A ceiling camera follows small robots by a printed code on top of each one. This part carries the code card, with a black card under it, and also serves as the handle. Datum: centre of the part, y to the robot's rear.

- Four supports below on a 78 mm square, each with an M4 thread. Screws are M4 × 8 countersunk, need 4 mm of thread and may not stand above the top face.
- Code card: 102 mm square, centred, flat over its whole area.
- Black card: matt, round, 147 mm across, centred between the disc and the code card. It keeps the lights' glare from the camera.
- Two pins, 2 × 5 mm, at x = ±30, y = 46, held firmly and standing at least 0.8 mm above the top to locate two 0.3 mm cards.
- Lights on a 136 mm circle, about 110 mm below, should be hidden from straight above.
- A 2.4 GHz aerial below must not be screened.
- No wider than the robot's 162 mm.
- Lifting: 15.7 N, gripped at the edge.
- 50 a year.

Metal would screen the aerial, so the disc is PET sheet, laser cut, with the screw and pin holes finished by drill and reamer.

The card's diagonal is 144 mm, so a 148 mm disc supports even its corners. The same size reaches 6 mm beyond the circle of lights and covers them from straight above, though white PET still passes some light. The black card on top, which reaches 5.5 mm beyond the circle, is there to stop it, so the disc must not be used without that card.

Thickness is 4 mm, the most that leaves the 8 mm screws their 4 mm of thread. Midway between two supports, the edge stands 35 mm outside their line. Lifted there across a 40 mm grip, 15.7 N gives about 5 MPa.

The four 4.5 mm holes are countersunk to 9.2 mm, so the heads sit just under the face and the cards lie flat. The conical seats also centre the disc on its supports. Two reamed holes of 1.98 mm grip the 2 mm pins. Pressed in flush below, the pins stand 1 mm above the top.

The model, in OpenSCAD:

```openscad
// Marker disc. The origin is the centre of its underside, and z points up.

$fn = 96;

M4_CLEAR = 4.5;
POST_SQUARE = 78;
DISC_D = 148;
DISC_T = 4;
SINK_D = 9.2;  // countersink for ISO 10642 M4
TAG_PIN_SEAT = 1.98;
TAG_PINS_APART = 60;
TAG_PINS_Y = 46;
eps = 0.01;

// Points of a pattern centred on a place.
function grid(dx, dy, nx = 2, ny = 2, at = [0, 0]) =
    [for (j = [0 : ny - 1], i = [0 : nx - 1])
        [at[0] + (i - (nx - 1) / 2) * dx, at[1] + (j - (ny - 1) / 2) * dy]];

function row(count, pitch, at = [0, 0]) = grid(pitch, 0, count, 1, at);

POSTS = grid(POST_SQUARE, POST_SQUARE);
TAG_PINS = row(2, TAG_PINS_APART, [0, TAG_PINS_Y]);

// Through hole with a 90 degree countersink in the top face.
module countersunk_hole(d, sink_d) {
    rotate_extrude()
        polygon([
            [0, -eps],
            [d / 2, -eps],
            [d / 2, DISC_T - (sink_d - d) / 2],
            [sink_d / 2 + eps, DISC_T + eps],
            [0, DISC_T + eps]
        ]);
}

difference() {
    cylinder(d = DISC_D, h = DISC_T, $fn = 360);
    for (p = POSTS)
        translate(p)
            countersunk_hole(M4_CLEAR, SINK_D);
    for (p = TAG_PINS)
        translate([p[0], p[1], -eps])
            cylinder(d = TAG_PIN_SEAT, h = DISC_T + 2 * eps);
}
```
